Two X-ray detectors must slide on a common curve about the measured spot and be fixed by hand. The datum is the spot: x along the head's tilt axis, z up, angles from z.

- Holder: a flat face at x −28 with M3 threads at y ±7.5 and a 3 mm dowel at y 0, all at z 67. M3 x 16 screws may enter it by 6.5 mm.
- Boom above: underside at z 72; the holder turns under it.
- Each detector's end lies at x −28 and carries a curved key, 7.97 wide and 5 thick, at 61 mm radius, reaching 13.5° each side of the detector's middle plus its round ends. An M3 x 18 thumb screw enters the detector 7.5° inward of its middle and needs 5 mm of thread.
- The detector's middle travels from 27.5° to 57.5°, with a stop at each end.
- The head tilts 35° over flat work at z 0.

Each detector weighs about 1.2 N. 30 a year.

Travel about the spot calls for a curved groove, and flat work at 35° of tilt limits how far the curve may reach down. I mill it from 6061-T6, tumble and anodise it.

It is a ring segment from 54 to 68 mm radius. It ends at 53°, so at full tilt 2° are left. The inner corners are cut off at z 35, which puts the lowest point at 58 mm radius, and it clears the work by 58 × sin 2° = 2 mm. It is 13 mm thick, which leaves the thumb screw 5 mm in the detector.

In the front face runs a groove on each side, 8 mm wide and 5.3 mm deep. Its inner end stops the key at 27.5°; outward it is open, so the key can overhang. Through its floor goes a 3.2 mm slot from 19° to 50°, whose outer end stops the screw at 57.5°.

The detectors overhang the arc and reach lower than it does. With its filter clip, a detector's lower corner lies 18 mm outward of its middle at a height of 49 mm over the spot, so it touches flat work when setting and tilt add up to 70°. The operating instructions must keep that sum to 67°, which leaves 2.5 mm: full tilt for settings up to 32°, steel among them, and only 9.5° of tilt at 57.5°.

A 24 mm wide block at the top, 0.3 mm below the boom, takes the counterbored screws and the dowel.

One dowel does not fix the arc's angle. The screws have 0.2 mm of room each way at 7.5 mm from it, so the arc can swing 1.5°: the curve's centre then lies 67 × 0.2 / 7.5 = 1.8 mm off the spot, and a corner of the block rises 0.32 mm and rubs on the boom. A second 3 mm dowel would find room only some 5 mm from the first, where 0.02 mm of play still leaves 67 × 0.02 / 5 = 0.27 mm. So I have the arc set square at assembly: the holder lies on a surface plate with the face that runs on the boom down, the gap under the block is made equal at both ends with feelers, and only then are the screws tightened. A difference of 0.02 mm over its 24 mm leaves 0.06 mm at the spot. Whenever the arc has been off the holder, it is set again.

The part in FreeCAD (millimetres):

```python
"""Detector arc. The detectors' keys slide along its grooves to the diffraction angle of the material; the inner ends are the setting for steel."""

import FreeCAD as App
import Part
from FreeCAD import Vector
from math import asin, cos, degrees, radians, sin, sqrt, tan

FRONT = Vector(1, 0, 0)
BACK = Vector(-1, 0, 0)
SIDES = (-1, 1)  # near, far

CLEAR = {2: 2.4, 2.5: 2.9, 3: 3.4, 4: 4.5, 5: 5.5, 6: 6.6, 8: 9, 10: 10.4}
SINK = {3: 6, 4: 8, 5: 9.5, 6: 11}  # counterbores for ISO 4762 heads
LEAD_IN = 0.4
TILT = 35
BOOM_Z = 72
SPINE_HALF = 12
ARC_SCREWS, ARC_DOWEL, ARC_SINK = [(s * 7.5, 67) for s in SIDES], (0, 67), 3.5
ARC_X, ARC_R, ARC_SLOT_R, ARC_SLOT, ARC_GROOVE, ARC_FOOT = (-41, -28), (54, 68), 61, (19, 50), 14, 35
ARC_END = 88 - TILT  # its ends stay 2 degrees above flat work at full tilt
ARC_FILLET = 3.5
KEY_W = 8
KEY_GROOVE = 5.3


def on_arc(x, r, angle):
    """A point at an angle from the upright."""
    return Vector(x, r * sin(radians(angle)), r * cos(radians(angle)))


def line(a, b):
    return Part.LineSegment(a, b).toShape()


def arc(a, b, c):
    return Part.Arc(a, b, c).toShape()


def arc_slot(x, r, start, end, width, depth):
    """A round-ended slot along the arc, from x toward +x."""
    w = width / 2
    mid = (start + end) / 2
    side = 1 if end > start else -1
    # the outermost points of the round ends
    first = on_arc(x, r, start) - on_arc(0, side * w, start + 90)
    last = on_arc(x, r, end) + on_arc(0, side * w, end + 90)
    wire = Part.Wire([
        arc(on_arc(x, r + w, start), on_arc(x, r + w, mid), on_arc(x, r + w, end)),
        arc(on_arc(x, r + w, end), last, on_arc(x, r - w, end)),
        arc(on_arc(x, r - w, end), on_arc(x, r - w, mid), on_arc(x, r - w, start)),
        arc(on_arc(x, r - w, start), first, on_arc(x, r + w, start)),
    ])
    return Part.Face(wire).extrude(Vector(depth, 0, 0))


def fitted(point, out, d, depth):
    """A reamed or bored seat with a lead-in."""
    lead_in = Part.makeCone(d / 2 + LEAD_IN, d / 2, LEAD_IN, point, -out)
    return [lead_in, Part.makeCylinder(d / 2, depth, point, -out)]


def counterbored(point, out, size, sink, depth):
    head = Part.makeCylinder(SINK[size] / 2, sink, point, -out)
    return [head, Part.makeCylinder(CLEAR[size] / 2, depth, point, -out)]


x = ARC_X[0]
thickness = ARC_X[1] - ARC_X[0]
top = BOOM_Z - 0.3
foot_y = sqrt(ARC_R[0] ** 2 - ARC_FOOT ** 2)

# fillets between the arc and the sides of the spine's seat
fillet_r = ARC_R[1] + ARC_FILLET
fillet_angle = degrees(asin((SPINE_HALF + ARC_FILLET) / fillet_r))

edges = [
    line(Vector(x, -SPINE_HALF, top), Vector(x, SPINE_HALF, top)),
    arc(Vector(x, -foot_y, ARC_FOOT), Vector(x, 0, ARC_R[0]), Vector(x, foot_y, ARC_FOOT)),
]
for s in SIDES:
    foot_in = Vector(x, s * foot_y, ARC_FOOT)
    foot_out = Vector(x, s * ARC_FOOT * tan(radians(ARC_END)), ARC_FOOT)
    tip = on_arc(x, ARC_R[1], s * ARC_END)
    centre = on_arc(x, fillet_r, s * fillet_angle)
    on_ring = on_arc(x, ARC_R[1], s * fillet_angle)
    on_side = Vector(x, s * SPINE_HALF, centre.z)
    toward = (on_ring - centre) + (on_side - centre)
    fillet_mid = centre + toward * (ARC_FILLET / toward.Length)
    edges += [
        line(foot_in, foot_out),
        line(foot_out, tip),
        arc(tip, on_arc(x, ARC_R[1], s * (ARC_END + fillet_angle) / 2), on_ring),
        arc(on_ring, fillet_mid, on_side),
        line(on_side, Vector(x, s * SPINE_HALF, top)),
    ]
profile = Part.Wire(Part.sortEdges(edges)[0])
part = Part.Face(profile).extrude(Vector(thickness, 0, 0))

for s in SIDES:
    part = part.cut(arc_slot(x, ARC_SLOT_R, *(s * a for a in ARC_SLOT), 3.2, thickness))
for s in SIDES:
    part = part.cut(arc_slot(ARC_X[1] - KEY_GROOVE, ARC_SLOT_R, s * ARC_GROOVE, s * (ARC_END + 5), KEY_W, KEY_GROOVE))

holes = []
for p in ARC_SCREWS:
    holes += counterbored(Vector(ARC_X[0], *p), BACK, 3, ARC_SINK, thickness)  # the arc is set square with feelers before these are tightened
holes += fitted(Vector(ARC_X[1], *ARC_DOWEL), FRONT, 3, thickness)
for hole in holes:
    part = part.cut(hole)

result = part
Part.show(result)
```
